- Pivot for a swinging mower blade; the owner undoes it to change blades.
- Datum: underside of the blade, z upward; the screw goes in from below.
- Blade: hardened steel, 0.6 mm thick, hole Ø5.8. It must swing freely and fold back when it hits a stone.
- Above it, at z 1.2, is the lower end of a brass insert: M4 thread, 8 mm long, Ø5.6 outside. It is flush with the plastic boss round it, Ø10.4 there, which keeps the blade from rising further.
- The blade pulls sideways with about 13 N at 2,300 rpm, with shocks from stones.
- It runs close to the ground in wet grass and sand.
- 120,000 a year.

The screw has to tighten fully and still leave the blade loose, so it needs a shoulder. At 120,000 a year I head it cold from 23MnB4 and roll the thread, with almost no waste. It is then hardened to 36 HRC against wear by the blade, and zinc plated.

The shoulder is 5.5 mm in diameter and 1.2 mm high. It stops on the brass insert and leaves the 0.6 mm blade 0.6 mm of end play and 0.3 mm in its hole, so that sand doesn't jam it.

The head is 10 mm wide, 2.1 mm more than the hole all round, and only 2.4 mm high, with a chamfered edge toward the ground. A 3 mm hexagon socket leaves nothing outside for grass to catch on. The M4 thread reaches 6 mm into the insert. A relief of 3.1 mm under the shoulder lets it seat flat.

A plain thread could work loose under the shocks, and a lost screw throws a blade. So the thread carries a nylon locking patch, about 3 mm long, that leaves the first two turns free for starting. The program doesn't model the patch, so the order for the screws must call for it. The patch wears, so new blades need new screws.

The part in build123d (millimetres):

```python
"""Blade screw. An M4 shoulder screw, head down; the blade lies on z = 0."""

import math
from build123d import *

SHOULDER_D, SHOULDER_HIGH, BLADE_HEAD = 5.5, 1.2, (10, 2.4)


def polar(r, degrees, x=0, y=0):
    return x + r * math.cos(math.radians(degrees)), y + r * math.sin(math.radians(degrees))


def around(count, start=0):
    return [start + 360 * k / count for k in range(count)]


def rounded(points, radii, closed=True):
    """Straight lines through points, their corners rounded."""
    points, corners = [Vector(p) for p in points], []
    for k, (p, r) in enumerate(zip(points, radii)):
        if r <= 0 or not closed and k in (0, len(points) - 1):
            corners.append((p, None, p))
            continue
        a, b = (points[k - 1] - p).normalized(), (points[(k + 1) % len(points)] - p).normalized()
        half = math.acos(a.dot(b)) / 2
        corners.append((p + a * (r / math.tan(half)), p + (a + b).normalized() * (r / math.sin(half) - r), p + b * (r / math.tan(half))))
    edges = []
    for k, (start, middle, end) in enumerate(corners):
        if middle is not None:
            edges.append(Edge.make_three_point_arc(start, middle, end))
        if closed or k < len(corners) - 1:
            edges.append(Edge.make_line(end, corners[(k + 1) % len(corners)][0]))
    return Wire(edges)


def plan(corners, z=0, grow=0):
    """A level face from counter-clockwise corners (x, y, radius), offset outward by grow."""
    flat, points, radii = [Vector(c[0], c[1], z) for c in corners], [], []
    for k, p in enumerate(flat):
        a, b = (p - flat[k - 1]).normalized(), (flat[(k + 1) % len(flat)] - p).normalized()
        out = (a + b).cross(Vector(0, 0, 1)) / (1 + a.dot(b))
        r = corners[k][2] if len(corners[k]) > 2 else 0
        points.append(p + out * grow)
        radii.append(max(r + math.copysign(1, a.cross(b).Z) * grow, 0.3) if r else 0)
    return Face(rounded(points, radii))


def profile(*corners, y=0):
    """An upright face from corners (x or r, z, radius), to revolve or to extrude along y."""
    return Face(rounded([(c[0], y, c[1]) for c in corners], [c[2] if len(c) > 2 else 0 for c in corners]))


def hexagon(af, x=0, y=0):
    return [polar(af / math.sqrt(3), a, x, y) for a in around(6)]


BLADE_THREAD, BLADE_RELIEF, BLADE_SOCKET = 6, (3.1, 1.1), (3, 2)

(head, high), top = BLADE_HEAD, SHOULDER_HIGH + BLADE_THREAD
neck, start = BLADE_RELIEF[0] / 2, SHOULDER_HIGH + BLADE_RELIEF[1]
with BuildPart() as screw:
    revolve(profile((0, -high), (head / 2 - 1, -high), (head / 2, -high + 1), (head / 2, 0), (SHOULDER_D / 2, 0), (SHOULDER_D / 2, SHOULDER_HIGH), (neck, SHOULDER_HIGH), (neck, start), (2, start), (2, top), (0, top)), Axis.Z)
    extrude(plan(hexagon(BLADE_SOCKET[0]), -high), BLADE_SOCKET[1], dir=(0, 0, 1), mode=Mode.SUBTRACT)

result = screw.part
```
